- Turns a 6 mm steering shaft from a toothed belt. It must lock at any angle, since the wheels are aligned only after the belt is on.
- Datum: top face of the ball bearing on which it stands. Only the bearing's inner ring turns, 7.7 mm across.
- Belt: 2.073 mm pitch, 7.94 wide, teeth 0.45 high, centred at z = 13.3. The shaft must turn three times as far as a 54-tooth driver.
- The belt is dropped on slack, from above.
- A disc rests on top at z = 21.5 on one shaft; the next bearing starts at z = 24.
- A neighbouring pulley leaves a radius of 11 mm. Tools reach it only from the side.
- Load: 0.2 N m at stall, and 2 N downward when the robot is lifted.
- Number: three a year.

A set screw would mark the shaft and pull the alignment off, so the lower part is a clamp. I turn it from brass, which cuts cleanly at this size and holds a small thread.

A third of 54 teeth is 18, which gives 11.4 mm over the tips. The grooves are 1.2 mm rounds, drilled down through the upper flange. That flange is 14 mm across, small enough for the slack belt to pass, and the 16 mm hub guides the belt's lower edge.

A 1.5 mm slit runs through the bore and leaves 3 mm of hub as a hinge. A cross slit frees one jaw from the toothed part, so clamping does not bend the teeth. An M2 screw crosses the slit from the side. With 300 N in the screw and friction of 0.15, the grip is about 0.5 N m against the 0.2 needed.

A nose of 7.7 mm, 0.5 mm high, stands on the inner ring alone. A boss rises to z = 21.5 for the disc.

CAD program (FreeCAD, mm):

```python
"""Pod pulley."""

import math
import FreeCAD as App
import Part
from FreeCAD import Vector

M2 = 2
M2_CLOSE = 2.2
BREAK = 0.3  # lead-in at the lower end of the bore
DECK_T = 3
POST_H = 51
LOW_Z = 52
MID_Z = LOW_Z + DECK_T + POST_H
LOWER_BORE, LOWER_RING_D = 6, 7.7
BEARING_W = 4
BEARING_FLANGE_T = 0.8
LOWER_BEARING_Z = MID_Z - BEARING_FLANGE_T
BELT_PITCH = 0.0816 * 25.4
BELT_WEB = 0.5
BELT_Z = 122.5
POD_TEETH = 18
GROOVE_D = 1.2
GROOVE_DEPTH = 0.7
PULLEY_W = 8.4
PULLEY_Z = BELT_Z - PULLEY_W / 2
DISC_Z = 130.7
HUB_Z = LOWER_BEARING_Z + BEARING_W
TEETH_H = PULLEY_Z - HUB_Z
PULLEY_HUB_D, PULLEY_NOSE_H, PULLEY_FLANGE_D, PULLEY_FLANGE_T, PULLEY_BOSS_D = 16, 0.5, 14, 1, 8
JAW_H, CROSS_SLIT, SLIT_W, SLIT_BACK = 6.7, 1, 1.5, 5
CLAMP_X, CLAMP_H, CLAMP_SEAT, CLAMP_SINK_D = 5.5, 3.6, 3.5, 4  # its M2 screw


def turned(outline):
    """A body of revolution about z from its (radius, z) outline."""
    points = [Vector(r, 0, z) for r, z in outline]
    face = Part.Face(Part.makePolygon(points + points[:1]))
    return face.revolve(Vector(0, 0, 0), Vector(0, 0, 1), 360)


def pitch_radius(teeth):
    return teeth * BELT_PITCH / math.tau


def tip_radius(teeth):
    return pitch_radius(teeth) - BELT_WEB / 2


def groove_radius(teeth):
    return tip_radius(teeth) - GROOVE_DEPTH + GROOVE_D / 2


def pulley_outline():
    """Radius and height of the pod pulley's turned blank, from its nose up to the boss under the index disc."""
    nose, hub, flange, boss = (d / 2 for d in (LOWER_RING_D, PULLEY_HUB_D, PULLEY_FLANGE_D, PULLEY_BOSS_D))
    tip = tip_radius(POD_TEETH)
    teeth_top = TEETH_H + PULLEY_W
    top = teeth_top + PULLEY_FLANGE_T
    return [
        (nose, 0), (nose, PULLEY_NOSE_H), (hub, PULLEY_NOSE_H), (hub, TEETH_H),
        (tip, TEETH_H), (tip, teeth_top), (flange, teeth_top), (flange, top),
        (boss, top), (boss, DISC_Z - HUB_Z),
    ]


bore = LOWER_BORE / 2
pulley = turned([(bore, BREAK), (bore + BREAK, 0), *pulley_outline(), (bore, DISC_Z - HUB_Z)])

# drilled through the flange
groove = Part.makeCylinder(GROOVE_D / 2, PULLEY_W + PULLEY_FLANGE_T, Vector(groove_radius(POD_TEETH), 0, TEETH_H))
pulley = pulley.cut([groove.rotated(Vector(0, 0, 0), Vector(0, 0, 1), i * 360 / POD_TEETH) for i in range(POD_TEETH)])

r = SLIT_W / 2
x = r - SLIT_BACK
slit_end = Part.Arc(Vector(x, r, 0), Vector(-SLIT_BACK, 0, 0), Vector(x, -r, 0)).toShape()
slit_sides = Part.makePolygon([Vector(x, -r, 0), Vector(PULLEY_HUB_D, -r, 0), Vector(PULLEY_HUB_D, r, 0), Vector(x, r, 0)])
slit = Part.Face(Part.Wire([slit_end, *slit_sides.Edges])).extrude(Vector(0, 0, JAW_H))
pulley = pulley.cut(slit)

# frees the jaw from the toothed part
pulley = pulley.cut(Part.makeBox(PULLEY_HUB_D, PULLEY_HUB_D, CROSS_SLIT, Vector(-PULLEY_HUB_D / 2, -SLIT_W / 2, JAW_H)))

for d, y in ((M2, -PULLEY_HUB_D / 2), (M2_CLOSE, 0), (CLAMP_SINK_D, CLAMP_SEAT)):
    pulley = pulley.cut(Part.makeCylinder(d / 2, PULLEY_HUB_D, Vector(CLAMP_X, y, CLAMP_H), Vector(0, 1, 0)))

result = pulley.removeSplitter()
Part.show(result)
```
